Inside a drone's thin aluminium hull, the belly needs a floor that stiffens it and carries the equipment. Datum: hull axis, nose +y.

The belly is flat over a 230 mm circle, and the hatch above is 259 mm. M4 bolts pass at (±82.5, ±51.0), (±67.5, ±50.2), (±69, 0), (-107, -22) and (-73, -22). The first eight hold the legs, each loaded with 455 N in a hard landing, under backing strips 14 mm wide. Three posts are placed by M3 screws at (±17, 52) and (0, 21). Two upright supports have tabs of 10 x 3 mm at (±24, ±100). Foam pads, 20 mm square, sit at (-8, -36.5), (-8, -7.5), (30, -65), (30, -31), (-47, -40) and (-84, 30).

Keep clear of a grommet, 15.6 mm across, at (0, -82), and an air vent at (0, 66). Every gram counts; 300 a year.

Thin sheet buckles easily, so the floor is bonded flat to it and the two bend as one. Phenolic laminate, 1.5 mm thick, is light, doesn't conduct under the electronics, and is routed from sheet without tooling.

The disc is 229 mm across: it drops through the hatch and leaves 0.5 mm round the edge of the flat. The M4 holes are 4.5 mm. The post holes are only 3.1 mm, because here the floor places the posts. The tab slots are 3.2 mm wide with round ends beyond the tab's 10 mm, so the cutter leaves no corner to file. Openings of 22 and 14 mm clear grommet and vent.

Twelve windows of 28 mm take out 7,400 mm², or 18 percent of the disc. They lie between the pads, posts and backing strips, so each of those still stands on solid laminate.

The model, in CadQuery:

```python
"""Floor."""

import math
import cadquery as cq

BOND = 0.2  # epoxy line
CLEAR = {2.5: 2.9, 3: 3.4, 4: 4.5}  # clearance holes by thread
GROMMET_AT = (0, -82)
VENT_AT = (0, 66)
VENT_D = 12
TRACK = 606
LEG_Y = 82
LEG_SPLAY = 11
LEG_LEAN = 6
LEG_SHIN = 125
LEG_BEND = 52
LEG_BEND_R = 170
LEG_THIGH = 92
BRACKET_BOLTS = (-25, -40)
FLOOR_T = 1.5
FLOOR_D, FLOOR_WINDOW_D, FLOOR_WINDOWS, WAY_D = 229, 28, ((-50, 20), (50, 20), (-50, 80), (50, 80), (-50, -80), (88, 22), (88, -22), (-42, 50), (42, 50), (-42, -10), (20, 0), (60, -78)), 22
SUPPORT_Y = 100
SUPPORT_T = 3
TAB_W = 10
TAB_X = 24
TRAY_POST_X = 69
BOARD_AT = (0, 52)
BOARD_HOLES = ((-17, 0), (17, 0), (0, -31))
POST_FIT = 3.1  # the floor's holes for the board posts' screws, which place the posts
MAIN_AT = (-90, -22)
MAIN_SCREW_X = 17


def polar(radius, angle):
    return radius * math.cos(math.radians(angle)), radius * math.sin(math.radians(angle))


def corners(x, y):
    return [(x, y), (-x, y), (-x, -y), (x, -y)]


# The leg's centre line, from the skid up: shin, knee and thigh, summed in the leg's own plane
SHIN_ANGLE = 90 + LEG_SPLAY
THIGH_ANGLE = SHIN_ANGLE + LEG_BEND
LEG_PATH = [
    polar(LEG_SHIN, SHIN_ANGLE),
    polar(LEG_BEND_R, SHIN_ANGLE + 90),
    polar(LEG_BEND_R, THIGH_ANGLE - 90),
    polar(LEG_THIGH, THIGH_ANGLE),
]
leg_x, leg_z = (sum(steps) for steps in zip(*LEG_PATH))

# The leg's top and its direction in plan, with the leg leaning inward
lean = math.sin(math.radians(LEG_LEAN))
top_x, top_y = TRACK / 2 + leg_x, LEG_Y - leg_z * lean
thigh_x, thigh_z = polar(1, THIGH_ANGLE)
plan_length = math.hypot(thigh_x, thigh_z * lean)
dir_x, dir_y = -thigh_x / plan_length, thigh_z * lean / plan_length

LEG_BOLTS = [point for x in BRACKET_BOLTS for point in corners(top_x + x * dir_x, top_y + x * dir_y)]
TRAY_POSTS = [(-TRAY_POST_X, 0), (TRAY_POST_X, 0)]
BOARD_POSTS = [(BOARD_AT[0] + x, BOARD_AT[1] + y) for x, y in BOARD_HOLES]
PLUG_POSTS = [(MAIN_AT[0] + side * MAIN_SCREW_X, MAIN_AT[1]) for side in (-1, 1)]

floor = (
    cq.Workplane("XY")
    .circle(FLOOR_D / 2)
    .pushPoints(FLOOR_WINDOWS)
    .circle(FLOOR_WINDOW_D / 2)
    .pushPoints(BOARD_POSTS)
    .circle(POST_FIT / 2)
    # The M4 holes, and the openings round grommet and vent.
    .pushPoints(LEG_BOLTS + TRAY_POSTS + PLUG_POSTS)
    .circle(CLEAR[4] / 2)
    .pushPoints([GROMMET_AT])
    .circle(WAY_D / 2)
    .pushPoints([VENT_AT])
    .circle(VENT_D / 2 + 1)
    # Tab slots
    .pushPoints(corners(TAB_X, SUPPORT_Y))
    .slot2D(TAB_W + SUPPORT_T + BOND, SUPPORT_T + BOND)
    .extrude(FLOOR_T)
)

result = floor
```
